This piece closes the front left quarter of a mobile robot's base from near the floor up to 205 mm, where a 3 mm thick cover continues flush above it. From the middle of the base, x forward, the outline is a circle of 279.5 mm radius with flats at y = ±258, blended into it by arcs of 130 mm radius, and the neighbours meet it at y = 0 and x = 65. It is held by the steel floor plate, whose top is 106 mm high, with M5 threads at radius 255, at 18° and 58° from straight ahead. Inside, castor wheels 50 mm high sweep out to a radius of 269, and a steel carrier between 70 and 100 mm high reaches 274. A charging tongue enters at the front to a contact 30 mm wide, centred on y = 0, from 106 to 132 mm high. Expect kicks and scrapes; ten are needed a year.

The room between outline and castors settles the section. A 3 mm wall leaves 2.5 mm to the carrier. Over its lowest 30 mm the skirt draws in by 5 mm, and at its bottom edge, 28 mm above the floor, where the wall has thinned to 2.5 mm, the castors still clear it by 2.9 mm.

It is printed in PA12 powder and painted: the material gives under a kick, and a curved shell in tens needs no mould this way.

Two lugs, 6 mm thick, stand on the floor plate and take M5 screws from above. Along the top runs a tongue 2.7 mm thick that rises 6 mm behind the cover with 0.3 mm of play. It lines up the two walls, yet lets the cover pull off outward.

At the front seam an opening reaches 32 mm to the side, from 108 to 136 mm high. With its mirror image on the right it gives the charging tongue 17 mm of room on each side of the contact.

The part in build123d (millimetres):

```python
"""Front left skirt."""

import math
from collections import namedtuple
from functools import cache
from build123d import *

CLEARANCE = {2: 2.4, 2.9: 3.3, 3: 3.4, 4: 4.5, 4.2: 4.6, 5: 5.5, 6: 6.6, 8: 8.5}
SUNK_HEAD = 2.24  # ISO 10642: head over thread diameter
SUNK = 0.25  # a countersunk head lies this far under the face
DOWN = (0, 0, -1)
BASE_R = 279.5
BASE_W = 516
BASE_CORNER = 130
SKIRT_Z, SKIRT_TUCK, WAIST_Z, COVER_SEAM_X, COVER_WALL, COVER_GAP = 28, 5, 205, 65, 3, 0.5
SKIRT_LUGS = {"Front": ((255, 18), (255, 58)), "Rear": ((238, 100), (255, 160))}
FLOOR_Z = 100
FLOOR_T = 6
CHARGE_X = 244
FLOOR_TOP = FLOOR_Z + FLOOR_T
Bore = namedtuple("Bore", "at along d depth tap thread sink ream", defaults=(0, 0, 0, 0))


def clear(at, along, m, wall, sunk=False):
    """A clearance hole through a wall for a screw of size m."""
    return Bore(tuple(at), tuple(along), CLEARANCE[m], wall + 0.5, sink=SUNK_HEAD * m + 2 * SUNK if sunk else 0)


def polar(r, angle, z=0.0):
    return (r * math.cos(math.radians(angle)), r * math.sin(math.radians(angle)), z)


def facing(at, way):
    """The place at a point whose z axis looks that way."""
    return Plane(origin=tuple(at), z_dir=tuple(way)).location


def chamfered(corners):
    """The corners of an outline; one with a third number is chamfered by that much."""
    points = []
    for k, corner in enumerate(corners):
        here = Vector(corner[:2])
        sides = (corners[k - 1], corners[(k + 1) % len(corners)]) if len(corner) > 2 else ()
        points += [here + (Vector(side[:2]) - here).normalized() * corner[2] for side in sides] or [here]
    return [(p.X, p.Y) for p in points]


def outline(corners, plane=Plane.XZ, radius=0):
    with BuildSketch(plane) as sketch:
        Polygon(*chamfered(corners), align=None)
        if radius:
            fillet(sketch.vertices(), radius)
    return sketch.sketch


@cache
def cutter(d, depth, tap, thread, sink, ream):
    """What drill, tap, reamer and countersink take out, along +z from the face."""
    mouth = (tap or ream or d) / 2
    side = [(sink / 2 + 0.3, -0.3), (mouth, sink / 2 - mouth)] if sink else [(mouth, -0.3)]
    if tap or ream:
        side += [(mouth, thread), (d / 2, thread)]
    with BuildPart() as tool:
        revolve(outline([(0, -0.3), *side, (d / 2, depth), (0, depth + 0.3 * d)]), Axis.Z)
    return tool.part


def drill(holes):
    """Cuts the holes into the piece that is being built."""
    add([facing(h.at, h.along) * cutter(*h[2:]) for h in holes], mode=Mode.SUBTRACT)


def block(x0, x1, y0, y1, z0, z1, mode=Mode.ADD):
    with Locations((x0, y0, z0)):
        Box(x1 - x0, y1 - y0, z1 - z0, align=Align.MIN, mode=mode)


def base_plan(inset, z):
    with BuildSketch(Plane.XY.offset(z)) as plan:
        Circle(BASE_R - inset)
        Rectangle(3 * BASE_R, BASE_W - 2 * inset, mode=Mode.INTERSECT)
        fillet([v for v in plan.vertices() if abs(v.Y) > 1], BASE_CORNER - inset)
    return plan.sketch


def quarter(end):
    """Keeps the front or rear quarter on the left of the piece that is being built."""
    x0, x1 = (COVER_SEAM_X + COVER_GAP, 300) if end == "Front" else (-300, COVER_SEAM_X - COVER_GAP)
    block(x0, x1, COVER_GAP / 2, 300, 0, 400, Mode.INTERSECT)


def lugs(spots, z0, z1, within):
    """Lugs that reach in from a cover's wall."""
    with BuildPart() as reach:
        for r, a in spots:
            with BuildSketch(Plane.XY.offset(z0)):
                with Locations(Rot(0, 0, a) * Pos(r + 20, 0)):
                    SlotCenterToCenter(40, 16)
            extrude(amount=z1 - z0)
        add(within, mode=Mode.INTERSECT)
    return reach.part


def skirt_body(inset):
    with BuildPart() as body:
        extrude(base_plan(inset, SKIRT_Z + 30), WAIST_Z - SKIRT_Z - 30 + inset)
        loft([base_plan(inset + SKIRT_TUCK, SKIRT_Z - inset), base_plan(inset, SKIRT_Z + 30)])
    return body.part


@cache
def left_skirt(end):
    with BuildPart() as skirt:
        add(skirt_body(0))
        add(skirt_body(COVER_WALL), mode=Mode.SUBTRACT)
        with BuildPart():
            extrude(base_plan(COVER_WALL + 0.3, WAIST_Z - 1), 7)
            extrude(base_plan(COVER_WALL - 1, WAIST_Z - 6), 5)
            extrude(base_plan(2 * COVER_WALL, WAIST_Z - 6), 12, mode=Mode.SUBTRACT)
        add(lugs(SKIRT_LUGS[end], FLOOR_TOP, FLOOR_TOP + 6, skirt_body(1)))
        quarter(end)
        drill([clear(polar(r, a, FLOOR_TOP + 6), DOWN, 5, 6) for r, a in SKIRT_LUGS[end]])
        if end == "Front":  # the charger's tongue comes in here
            block(CHARGE_X, 300, 0, 32, FLOOR_TOP + 2, FLOOR_TOP + 30, Mode.SUBTRACT)
    return skirt.part


shape = left_skirt("Front")
mirrored = False

with BuildPart() as piece:
    add(shape.mirror(Plane.XZ) if mirrored else shape)

result = piece.part
```
